Between a fixture's deck and the 65 x 155 mm suction plate that carries the workpiece sits this block, pressed down with 724 N and open to a 300 N sideways knock. In mm from the centre of its underside, the deck offers M6 threads at (±72, ±64), 6 mm dowels standing 8 high at (72, -86) and (-72, 86), suction at the centre from a 25 mm bore with an O-ring of 28 mm bore sunk round it, chip openings at x ±37 (12 x 50) and y ±83.5 (64 x 12), and bracket feet, 74 wide, that rise beside it at x ±71 and y ±116; the plate, hollowed 2.8 mm deep underneath outside x ±9 and within y ±33, lies at height 25 on M4 screws at (16.5, ±42) and (-24.5, ±68), with stops, 10 mm across, pressed in on 5.03 mm shanks, 7 long, at (28, ±42) and (0, 73). Pins of 8 mm pass at (-24.5, ±53) and (20, 53), pads 62 wide run in between heights 14.5 and 27.5, to x ±10 from the sides, y -77.5 from the front and y 78 from the rear, and 20 blocks a year work in coolant.

The stops set the part's place, so their bores, the plate's seat and the pads' channels are milled in one set-up from the top. The block is 6061-T6, anodised.

A 20 mm thick plate carries a boss, 74 x 155 mm, that rises to 25 mm. Channels are cut down to height 13, which leaves 1.5 mm under the pads. The side channels are 66 mm wide, 2 mm more than a pad on each side, and leave a spine 18 mm wide. A side pad that finds no workpiece therefore stops 1 mm short of it, while the front pad lands on the boss's end and the rear one on its stop, 0.5 mm before the boss. The spine also carries the 8 mm suction bore.

Chutes fall from the channel floors into the deck's openings. One dowel hole is round and the other is a slot that points at the first, so the pitch need not match exactly. Recesses 9.5 mm deep clear the bracket feet by 0.5 mm, and the nest lifts out between them.

CAD program (CadQuery, mm):

```python
"""Nest."""

import math
import cadquery as cq

PITCH = {3: 0.5, 4: 0.7, 5: 0.8, 6: 1.0, 8: 1.25, 10: 1.5}
CLEARANCE = {3: 3.4, 4: 4.5, 5: 5.5, 6: 6.6, 10: 11}  # ISO 273, medium
HEAD_ROOM = {3: 6, 4: 8, 5: 9.5, 6: 11, 10: 18}  # counterbores for ISO 4762
DRILL_RUN = 3  # pitches of drilled hole under a blind thread
POINT = math.tan(math.radians(31))  # a 118 degree drill point, per mm of radius
LEAD = 0.5
SLIP = 0.04  # play of a dowel in its slot
DOWEL_D = 6  # ISO 2338 m6
DOWEL_SLIP = 0.03
REAM_RUN = 1  # added to the depth asked of a reamed hole
PLATE_W = 160
PLATE_L = 250
NEST_T = 20
PLATE_R = 10
KEY_CORNER, KEY_R = 8, 5  # one cut corner shows which way round the plates go
RECESS_W, RECESS_MOUTH_R = 90, 4
RECESS_D = 9
RECESS_R = 4.5
NEST_M = 6
NEST_HEAD_DEPTH = 7
NEST_SCREW_X, NEST_SCREW_Y, NEST_DOWEL_Y = 72, 64, 86
NEST_DOWEL_ROOM = 9
DOWEL_SLOT_L = 8
NEST_GAP = 0.5  # the nest lifts out between the brackets' feet
NEST_SCREWS = [(sx * NEST_SCREW_X, sy * NEST_SCREW_Y) for sx in (1, -1) for sy in (-1, 1)]
NEST_DOWELS = [(NEST_SCREW_X, -NEST_DOWEL_Y), (-NEST_SCREW_X, NEST_DOWEL_Y)]
DOWEL_SLOT_ANGLE = math.degrees(math.atan2(NEST_DOWEL_Y, -NEST_SCREW_X))
CYLINDER_X = 58  # front face of the air cylinder that drives a pad, from the bracket foot's seat
SEAT_X, SEAT_Y = PLATE_W / 2 - RECESS_D, PLATE_L / 2 - RECESS_D
PUSH_OUT = 75
BAR_GAP = 4
BAR_T = 10
PAD_T = 5
ROD_OUT = PUSH_OUT + BAR_GAP
PAD_REACH = ROD_OUT + BAR_T + PAD_T - CYLINDER_X  # pad's face, inward from the foot's seat
PART_W, PART_L = 2 * (SEAT_X - PAD_REACH), 2 * (SEAT_Y - PAD_REACH)
PART_RIM = 2
NEST_H, CHANNEL_H, NEST_EDGE = 25, 13, 0.5
BOSS_W, BOSS_R = 74, 5
CORE_PLAY = 0.5
CORE_L = PART_L - 2 * (PART_RIM + CORE_PLAY)
CORE_M = 4
CORE_THREAD = 9
CHANNEL_R = 4.5
RELIEF_W = 66
SPINE_W = 18
STOP_D = 10
STOP_SHANK_D = 5
STOP_SHANK_L = 7
STOP_Y = 42
STOP_INSET = PART_RIM + STOP_D / 2
STOPS = [(PART_W / 2 - STOP_INSET, -STOP_Y), (PART_W / 2 - STOP_INSET, STOP_Y), (0, PART_L / 2 - STOP_INSET)]
CORE_SCREWS = [(x, s * y) for x, y in ((16.5, STOP_Y), (-24.5, 68)) for s in (-1, 1)]  # outside the suction plate's gasket
FEED_D, FEED_SEAL_BORE = 8, 10
CHUTE_W, CHUTE_R, SIDE_CHUTE_X, SIDE_CHUTE_L, END_CHUTE_L = 12, 4.5, 37, 50, 64
CHUTES = [(CHUTE_W, SIDE_CHUTE_L, [(s * SIDE_CHUTE_X, 0) for s in (-1, 1)]), (END_CHUTE_L, CHUTE_W, [(0, s * (CORE_L + CHUTE_W) / 2) for s in (-1, 1)])]
FRONT_LIFT_X = -24.5
LIFT_Y = 53
THIN_PIN_X = 20
PIN_HOLE_D = 8.5
PINS = [(FRONT_LIFT_X, -LIFT_Y), (FRONT_LIFT_X, LIFT_Y), (THIN_PIN_X, LIFT_Y)]
SEAL_GROOVE_W = 2.8
SEAL_GROOVE_DEPTH = 1.5

NEST_RECESS_D = RECESS_D + NEST_GAP
RECESSES = [(2 * NEST_RECESS_D, RECESS_W, [(s * PLATE_W / 2, 0) for s in (-1, 1)]),
            (RECESS_W, 2 * NEST_RECESS_D, [(0, s * PLATE_L / 2) for s in (-1, 1)])]
# the channels run out past the plate's edges
CHANNELS = [(PLATE_L, RELIEF_W, [(s * (SPINE_W + PLATE_L) / 2, 0) for s in (-1, 1)]),
            (BOSS_W, PLATE_L, [(0, s * (CORE_L + PLATE_L) / 2) for s in (-1, 1)])]


def blocks(width, length, places, height, radius, z=0):
    """Upright blocks with rounded corners."""
    return (
        cq.Workplane("XY", origin=(0, 0, z))
        .pushPoints(places)
        .rect(width, length)
        .extrude(height)
        .edges("|Z")
        .fillet(radius)
    )


def at_recess_mouth(edge):
    x, y = abs(edge.Center().x), abs(edge.Center().y)
    return (x > PLATE_W / 2 - 1 and y < RECESS_W / 2 + 1) or (y > PLATE_L / 2 - 1 and x < RECESS_W / 2 + 1)


def spun(profile):
    """A turned body from its half section, as (radius, z)."""
    return cq.Workplane("XZ").polyline(profile).close().revolve(360, (0, 0), (0, 1))


def core(m):
    return round(m - PITCH[m], 1)


def tapped(m, thread):
    depth = thread + DRILL_RUN * PITCH[m]
    return spun([(0, 0), (m / 2, 0), (m / 2, -thread), (core(m) / 2, -thread), (core(m) / 2, -depth),
                 (0, -depth - core(m) / 2 * POINT)])


def reamed(d, depth):
    depth = depth + REAM_RUN
    return spun([(0, 0), (d / 2 + LEAD, 0), (d / 2, -LEAD), (d / 2, -depth), (0, -depth - d / 2 * POINT)])


def from_top(tool, places, z):
    return (
        cq.Workplane("XY", origin=(0, 0, z))
        .pushPoints(places)
        .eachpoint(lambda place: tool.val().moved(place), True)
    )


# plate
nest = (
    cq.Workplane("XY")
    .rect(PLATE_W, PLATE_L)
    .extrude(NEST_T)
    .edges("|Z and (<X or <Y)")
    .fillet(PLATE_R)
    .edges("|Z and >(1,1,0)")
    .chamfer(KEY_CORNER)
    .edges("|Z and >(1,1,0)")
    .fillet(KEY_R)
)
for width, length, places in RECESSES:
    nest = nest.cut(blocks(width, length, places, NEST_T, RECESS_R))
nest = nest.edges("|Z").filter(at_recess_mouth).fillet(RECESS_MOUTH_R)
nest = nest.faces("|Z").edges().chamfer(NEST_EDGE)

# boss, channels and chutes
nest = nest.union(blocks(BOSS_W, CORE_L, [(0, 0)], NEST_H, BOSS_R))
for width, length, places in CHANNELS:
    nest = nest.cut(blocks(width, length, places, NEST_H, CHANNEL_R, CHANNEL_H))
for width, length, places in CHUTES:
    nest = nest.cut(blocks(width, length, places, CHANNEL_H, CHUTE_R))

# feed with its seal groove, and pins
nest = nest.faces(">Z").workplane(origin=(0, 0, 0)).hole(FEED_D)
nest = nest.cut(
    cq.Workplane("XY", origin=(0, 0, NEST_H))
    .circle(FEED_SEAL_BORE / 2 + SEAL_GROOVE_W)
    .circle(FEED_SEAL_BORE / 2)
    .extrude(-SEAL_GROOVE_DEPTH)
)
nest = nest.faces(">Z").workplane(origin=(0, 0, 0)).pushPoints(PINS).hole(PIN_HOLE_D)

# core screws and stops
nest = nest.cut(from_top(tapped(CORE_M, CORE_THREAD), CORE_SCREWS, NEST_H))
nest = nest.cut(from_top(reamed(STOP_SHANK_D, STOP_SHANK_L), STOPS, NEST_H))

# screws and dowels that hold the nest
nest = (
    nest.faces(">Z")
    .workplane(offset=NEST_T - NEST_H, origin=(0, 0, 0))
    .pushPoints(NEST_SCREWS)
    .cboreHole(CLEARANCE[NEST_M], HEAD_ROOM[NEST_M], NEST_HEAD_DEPTH)
)
nest = nest.cut(
    reamed(DOWEL_D + DOWEL_SLIP, NEST_DOWEL_ROOM)
    .rotate((0, 0, 0), (1, 0, 0), 180)
    .translate((*NEST_DOWELS[0], 0))
)
nest = nest.cut(
    cq.Workplane("XY")
    .pushPoints(NEST_DOWELS[1:])
    .slot2D(DOWEL_SLOT_L, DOWEL_D + SLIP, DOWEL_SLOT_ANGLE)
    .extrude(NEST_DOWEL_ROOM)
)

result = nest
```
